This wall closes the rear of a laser cutter's bed, ties two girders together and carries the valves and terminals behind it. From the middle of its lower edge, which is welded to a cross member: the girders' inner faces lie at x ±880 (from z 5.5 to 305.5, with corners rounded to 24), a lid's flange at z 305.5; smoke ducts of 180 x 150 outside with 3 mm walls end on its front at (±790, 108), and spigots of 160 bore start behind them; air tubes pass at (±672, 158) in bundles under 18, an earth wire at (445, 285), and a cable loom 100 wide and 30 high over the lower edge at x 570. M5 patterns behind are 330 x 90 about (200, 190), 256 x 50 about (-200, 180), 164 x 50 about (-520, 180) and 104 apart about (480, 240), for units of up to 2.6 kg; the last holds a brass earth bar, 120 x 12, which earths the bed through this plate. The bed is painted after welding; 40 a year.

One flat plate does all of this: 1760 x 305.5, 12 thick, in S235 that welds to the girders and the cross member. It reaches up to the lid's flange, but the steel alone wouldn't keep smoke and sparks out of the electrical bay: it leaves gaps round the loom, 12 mm at each side and 4 above, and at the plate's four square corners, up to 24 mm wide where the girders are rounded. These, and the holes round the air tubes and the earth wire, are packed with fire-stop putty through the plate's whole thickness: the corners after painting and before the lid goes on, as they are hard to reach later, and the rest once the lines are in. The putty is a kind that stays soft, so a line can still be changed; its gap must then be packed again.

The 14 screw holes are tapped in the plate itself. Nuts would need a second hand on the far side of the wall. All 14 threads must be masked from the paint, and so must the earth bar's seat of 120 x 12, since the bed is earthed through it and its two screws.

The duct openings follow the spigots' 160 bore but are clipped to 144 high. That is the ducts' inside height; a full circle would break out 5 mm above and below each duct and draw in air past the ducts.

The loom gets a notch 124 wide and 34 high in the lower edge, with rounded corners. The cross member closes it below, so the loom is threaded through. Left as cut, the edges of this notch and of the earth wire's hole would be sharp and chafe the insulation, so they are rounded by 1 mm on both faces of the plate before it is painted. The openings are laser cut with the outline. The screw holes are too narrow for that in 12 mm, so they are drilled and tapped.

CAD program (CadQuery, mm):

```python
"""Rear bulkhead. Reaches up to the rear lid's flange, and shuts the bay of the terminals and valves once its gaps are packed."""

import cadquery as cq


def both(half, middle=0):
    return (middle - half, middle + half)


def grid(first, second):
    return [(a, b) for a in first for b in second]


RAIL_SEAT = 725
PAD_T = 19.5
GIRDER, GIRDER_X, GIRDER_TOP = (200, 300, 12), 980, RAIL_SEAT - PAD_T
INNER_X = GIRDER_X - GIRDER[0] / 2
CROSS = (100, 200, 8)
FRAME_LOW = 200
CROSS_TOP = FRAME_LOW + CROSS[1]
BULKHEAD_T = 12
DUCT_W = 180
DUCT_H = 150
DUCT_T = 3
DUCT_Z = 508
DUCT_X = INNER_X - DUCT_W
SPIGOT_D = 168
SPIGOT_T = 4
SPIGOT_X = INNER_X - DUCT_W / 2
ROD_X = -28
AIR_HOLE = (DUCT_X + ROD_X, 558)
AIR_HOLE_D = 18
LOOM = (570, 417)
LOOM_NOTCH = (124, 34)
EARTH_BAR = (480, 640)
EARTH_BAR_SCREWS = grid(both(52), [0])
EARTH_PASS = (445, 685)
EDGE_R = 1  # where the loom and the earth wire pass, so that they don't chafe
TERMINAL_BOARD, GAS_VALVES, GATE_VALVES = (200, 590), (-200, 580), (-520, 580)
TERMINAL_SCREWS, GAS_SCREWS, ISLAND_SCREWS = grid(both(165), both(45)), grid(both(128), both(25)), grid(both(82), both(25))


def shifted(points, by):
    return [(a + by[0], b + by[1]) for a, b in points]


def holes(points, d):
    """Cutters for holes through the plate."""
    return cq.Workplane("XZ").pushPoints(points).circle(d / 2).extrude(-BULKHEAD_T)


def lips(middle, width, height):
    """Tells the edges of an opening on the plate's two faces."""
    x, z = middle
    return cq.selectors.BoxSelector(
        (x - width / 2 - 1, -1, z - height / 2 - 1),
        (x + width / 2 + 1, BULKHEAD_T + 1, z + height / 2 + 1),
        boundingbox=True,
    )


ducts = grid(both(SPIGOT_X), [DUCT_Z - CROSS_TOP])
duct_openings = holes(ducts, SPIGOT_D - 2 * SPIGOT_T).intersect(
    cq.Workplane("XZ", origin=(0, 0, DUCT_Z - CROSS_TOP))
    .rect(2 * INNER_X, DUCT_H - 2 * DUCT_T)
    .extrude(-BULKHEAD_T)
)
loom_notch = (
    cq.Workplane("XZ", origin=(LOOM[0], 0, 0))
    .rect(LOOM_NOTCH[0], 2 * LOOM_NOTCH[1])
    .extrude(-BULKHEAD_T)
    .edges("|Y")
    .fillet(8)
)
earth_pass = (EARTH_PASS[0], EARTH_PASS[1] - CROSS_TOP)
loom_lips = lips((LOOM[0], 0), LOOM_NOTCH[0], 2 * LOOM_NOTCH[1])
earth_lips = lips(earth_pass, 10, 10)
screws = shifted(TERMINAL_SCREWS, TERMINAL_BOARD) + shifted(GAS_SCREWS, GAS_VALVES) + shifted(ISLAND_SCREWS, GATE_VALVES)

plate = (
    cq.Workplane("XY")
    .box(2 * INNER_X, BULKHEAD_T, GIRDER_TOP - CROSS_TOP, centered=(True, False, False))
    .cut(duct_openings)
    .cut(holes(grid(both(AIR_HOLE[0]), [AIR_HOLE[1] - CROSS_TOP]), AIR_HOLE_D))
    .cut(holes([earth_pass], 10))
    .cut(loom_notch)
    .faces("<Y or >Y")
    .edges(loom_lips + earth_lips)
    .fillet(EDGE_R)
    .cut(holes(shifted(screws + shifted(EARTH_BAR_SCREWS, EARTH_BAR), (0, -CROSS_TOP)), 5))
)

result = plate
```
